- Insulating strip along either edge of a moulded busbar support. It steadies three live bars from the front and carries a removable splice cover.
- Datum: middle of the support's front face; x outward, y up, depth rearward (mm). It must serve both edges.
- Support: edge at x 142.6, free from y -414 to 414. Bosses end at depth 15, with pilots for #10 screws at x 136, y ±82.55 and ±330.2.
- Bars: 101.6 high, front faces at depth 47, centred at y 165.1, 0 and -165.1.
- Splice cover, about 0.5 kg: its side stands at x 148, down to depth 14. It has two screws at x 162, y ±247.65, in 10 mm posts that end at depth 15, inside 18.6 mm sockets. It must hang by itself while unscrewed.
- 600 V: at least 50.8 over surfaces between bars. Up to 105 °C.
- 4,000 a year.

The strip touches three phases at once, so it must insulate as well as carry. It is compression-moulded in BMC, a glass-filled polyester that takes 105 °C and fills thin ribs.

Between support and splice cover there are 5.4 mm. The upright web is 4.4 mm thick and 826 mm long, and its rear edge meets the bars at depth 47. A 4 mm flange turns inward onto the bosses for four screws, with a 1 mm radius at its roots.

Bare surface between neighbouring bars is 63.5 mm, which leaves a margin of 12.7 mm for dust. A tooth 26 mm wide and 12 mm high in each gap makes the path over the rear edge about 73 mm, but adds nothing to that margin: along the web's flat sides the straight 63.5 mm remains. Two more teeth stand beyond the outer bars, and a 13 mm horn at each end.

Two lugs, 10 mm thick and gusseted, take the cover's screws. Round each screw stands a 17 mm spigot with a 12 mm bore, which enters the socket and surrounds the post. The spigots sit 0.5 mm outward of the screws, so the loose cover hangs on the upper one.

The strip is symmetrical about its middle, so turned end for end it fits the other edge.

CAD program (build123d, mm):

```python
"""Bus brace. The horizontal bars lie on its rear edge, between teeth that lengthen only the path over that edge; two gusseted lugs carry the splice cover.
z = 0 is the support's front face and z points to the front, so depths are negative."""

from build123d import *

WIDTH = 508
CENTRE = WIDTH / 2
PITCH = 165.1
CLEAR_10 = 5.5
PILOT_PLASTIC = 4.2  # 0.87 of the thread, so that glass polyester doesn't split
WINDOW_HEIGHT = 828
BAR_Y = 312
SUPPORT_Y = 265
SUPPORT_WALL = 4
RIB_DRAFT = 1
PIN_DRAFT = 0.6
SEAT_DEPTH = BAR_Y - SUPPORT_Y
BOSS_DEPTH = 15
WING_START = WINDOW_HEIGHT / 2
BRACE_X, BRACE_HALF, BRACE_FLANGE_X = (142.6, 147), WING_START - 1, 129.5
BRACE_ROOT = 1  # radius on both sides of the flange, as large as the bosses and the screws' heads allow
BRACE_SCREW_X, BRACE_SCREW_RISE = 136, [PITCH * k for k in (-2, -0.5, 0.5, 2)]
TOOTH_RISE, TOOTH_BASE, TOOTH_HEIGHT = [PITCH * k for k in (-1.5, -0.5, 0.5, 1.5)], 26, 12
HORN_LENGTH, HORN_TIP, HORN_HEIGHT = 45, 4, 13  # at both ends
LUG_T, LUG_WIDTH, LUG_TIP, LUG_GUSSET = 10, 26, 172, 3
SPIGOT_D, SPIGOT_BORE, SPIGOT_HEIGHT = 17, 12, 8  # on each lug, inside the splice cover's boss
SPIGOT_SPREAD = 0.5  # outward from the screws, so that the loose cover hangs on the upper spigot
SPLICE_SCREW_X, SPLICE_SCREW_RISE = 92, TOOTH_RISE[::3]


def at_x(x):
    """Sketch plane (y, z) that extrudes to the right."""
    return Plane.YZ.offset(x)


def at_y(y):
    """Sketch plane (x, z) that extrudes downward, to -y."""
    return Plane.XZ.offset(-y)


def at_z(z):
    """Sketch plane (x, y) that extrudes to the front, to +z."""
    return Plane.XY.offset(z)


def circles(plane, d, places):
    with BuildSketch(plane) as sketch:
        with Locations(*places):
            Circle(d / 2)
    return sketch.sketch


def rectangles(plane, size, places=((0, 0),), r=0):
    with BuildSketch(plane) as sketch:
        with Locations(*places):
            RectangleRounded(*size, r) if r else Rectangle(*size)
    return sketch.sketch


def spans(plane, *boxes, r=0):
    """Rectangles given by their edges: u0, u1, v0, v1."""
    with BuildSketch(plane) as sketch:
        for u0, u1, v0, v1 in boxes:
            size = abs(u1 - u0), abs(v1 - v0)
            with Locations(((u0 + u1) / 2, (v0 + v1) / 2)):
                RectangleRounded(*size, r) if r else Rectangle(*size)
    return sketch.sketch


def outline(plane, points):
    with BuildSketch(plane) as sketch:
        with BuildLine():
            Polyline(*points, close=True)
        make_face()
    return sketch.sketch


def cut(sketch, depth, taper=0):
    extrude(sketch, amount=depth, taper=taper, mode=Mode.SUBTRACT)


def lug_gussets():
    root, top = sum(BRACE_X) / 2, -BOSS_DEPTH - LUG_T
    places = [((root + LUG_TIP) / 2, y + way * (LUG_WIDTH / 2 - LUG_GUSSET)) for y in SPLICE_SCREW_RISE for way in (-1, 1)]
    with BuildPart() as gussets:
        extrude(rectangles(at_z(top), (LUG_TIP - root, LUG_GUSSET), places), amount=-SEAT_DEPTH - top, taper=RIB_DRAFT)
        slope = outline(at_y(0), [(LUG_TIP - 1, top), (root, -SEAT_DEPTH), (root, top)])
        extrude(slope, amount=BRACE_HALF, both=True, mode=Mode.INTERSECT)
    return gussets.part


(inner, outer), half = BRACE_X, BRACE_HALF
flange, seat, tip = -BOSS_DEPTH, -SEAT_DEPTH, -SEAT_DEPTH - HORN_HEIGHT
with BuildPart() as brace:
    web = spans(at_z(flange), (inner, outer, -half, half))
    extrude(web, amount=BOSS_DEPTH, taper=RIB_DRAFT)
    extrude(web, amount=tip - flange, taper=RIB_DRAFT)
    teeth = [point for y in TOOTH_RISE for point in ((y - TOOTH_BASE / 2, seat), (y, seat - TOOTH_HEIGHT), (y + TOOTH_BASE / 2, seat))]
    rear_edge = [(HORN_TIP - half, tip), (HORN_LENGTH - half, seat), *teeth, (half - HORN_LENGTH, seat), (half - HORN_TIP, tip)]
    cut(outline(at_x(inner), rear_edge), outer - inner)
    extrude(spans(at_z(flange), (BRACE_FLANGE_X, outer, -half, half)), amount=-SUPPORT_WALL, taper=RIB_DRAFT)
    fillet([edge for edge in brace.edges() if edge.length > half and edge.is_interior], BRACE_ROOT)
    cut(circles(at_z(flange), CLEAR_10, [(BRACE_SCREW_X, y) for y in BRACE_SCREW_RISE]), -SUPPORT_WALL)
    lugs = [(inner, LUG_TIP, y - LUG_WIDTH / 2, y + LUG_WIDTH / 2) for y in SPLICE_SCREW_RISE]
    extrude(spans(at_z(flange), *lugs), amount=-LUG_T, taper=RIB_DRAFT)
    add(lug_gussets())
    spigots = [(CENTRE - SPLICE_SCREW_X, y + way * SPIGOT_SPREAD) for y, way in zip(SPLICE_SCREW_RISE, (-1, 1))]
    extrude(circles(at_z(flange), SPIGOT_D, spigots), amount=SPIGOT_HEIGHT, taper=PIN_DRAFT)
    cut(circles(at_z(flange), SPIGOT_BORE, spigots), SPIGOT_HEIGHT, -PIN_DRAFT)
    cut(circles(at_z(flange), PILOT_PLASTIC, [(CENTRE - SPLICE_SCREW_X, y) for y in SPLICE_SCREW_RISE]), -LUG_T)

result = brace.part
```
